This spring keeps a brake pawl against its ratchet in any position of the hoist, also upside down. The pawl weighs about 31 g and lifts by up to 9 degrees at each tooth. Heights count from the face of a 6 mm plate: the pawl's pin has a collar up to 2.5 mm, then a 12.6 mm shank, and the pawl lies from 13.5 to 19.5 mm. A 2 mm hole goes through the plate, 7.6 mm from the pin's axis toward the ratchet and 9 mm sideways, away from the pawl's nose; the pawl's outer edge is free for a push 25 mm from the axis. It works in a dry housing, and 12,000 are needed a year.

A torsion spring round the pin needs no room of its own. Five turns of 1.2 mm wire at 7.6 mm mean radius leave 0.7 mm all round the shank, and the coils fit between collar and pawl.

One leg turns down into the plate's hole and takes the reaction. The other runs out 22 mm and turns up beside the pawl, so that it pushes along the edge and cannot slip under it.

Fitted, the spring is wound up by a sixth of a turn. The rate is 206,000 × 1.2⁴ / (64 × 15.2 × 5) = 88 N mm per radian, so it gives 92 N mm, or about 4 N on the pawl's slanting edge. That is about thirteen times the pawl's weight. Lifting by 9 degrees adds only 14 N mm, so the push stays nearly even. Both bends have a 2 mm radius, which spring steel wire takes cold.

The part in CadQuery (millimetres):

```python
"""Pawl spring, drawn as fitted, wound up by a sixth of a turn. The pin's axis is z, and the plate's face lies at z = 31."""

import math
import cadquery as cq

GAP = 25
PAWL_COIL, PAWL_WIRE, PAWL_LEG = 7.6, 1.2, 9
BEND = 2
COIL_ANGLE, COIL_PITCH = 5 * 360 - 6, 1.8

d = PAWL_WIRE
radius = PAWL_COIL
t = d + 0.06
low = GAP + 7.3 + BEND
high = low + COIL_PITCH * COIL_ANGLE / 360
turns = [math.radians(a) for a in (18, 36, 54, 72, 90)]

# The coil, as a ring
coil = (
    cq.Workplane("XY", origin=(0, 0, low - t / 2))
    .circle(radius + t / 2)
    .circle(radius - t / 2)
    .extrude(high - low + t)
)

# The lower leg, up from its foot and over to the coil
lower_path = (
    cq.Workplane("YZ", origin=(-radius, 0, 0))
    .moveTo(PAWL_LEG, GAP)
    .lineTo(PAWL_LEG, low - BEND)
    .spline(
        [(PAWL_LEG - BEND + BEND * math.cos(a), low - BEND + BEND * math.sin(a)) for a in turns],
        tangents=[(0, 1), (-1, 0)],
        includeCurrent=True,
    )
    .lineTo(0, low)
    .wire()
)
lower_leg = (
    cq.Workplane("XY", origin=(-radius, PAWL_LEG, GAP))
    .circle(d / 2)
    .sweep(lower_path, transition="transformed")
)

# The upper leg, out from the coil and up, turned to where the coil ends
upper_path = (
    cq.Workplane("YZ", origin=(-radius, 0, 0))
    .moveTo(0, high)
    .lineTo(-22, high)
    .spline(
        [(-22 - BEND * math.sin(a), high + BEND - BEND * math.cos(a)) for a in turns],
        tangents=[(-1, 0), (0, 1)],
        includeCurrent=True,
    )
    .lineTo(-22 - BEND, high + BEND + 4.2)
    .wire()
)
upper_leg = (
    cq.Workplane("XZ", origin=(-radius, 0, high))
    .circle(d / 2)
    .sweep(upper_path, transition="transformed")
    .rotate((0, 0, 0), (0, 0, 1), COIL_ANGLE - 5 * 360)
)

result = coil.union(lower_leg).union(upper_leg)
```
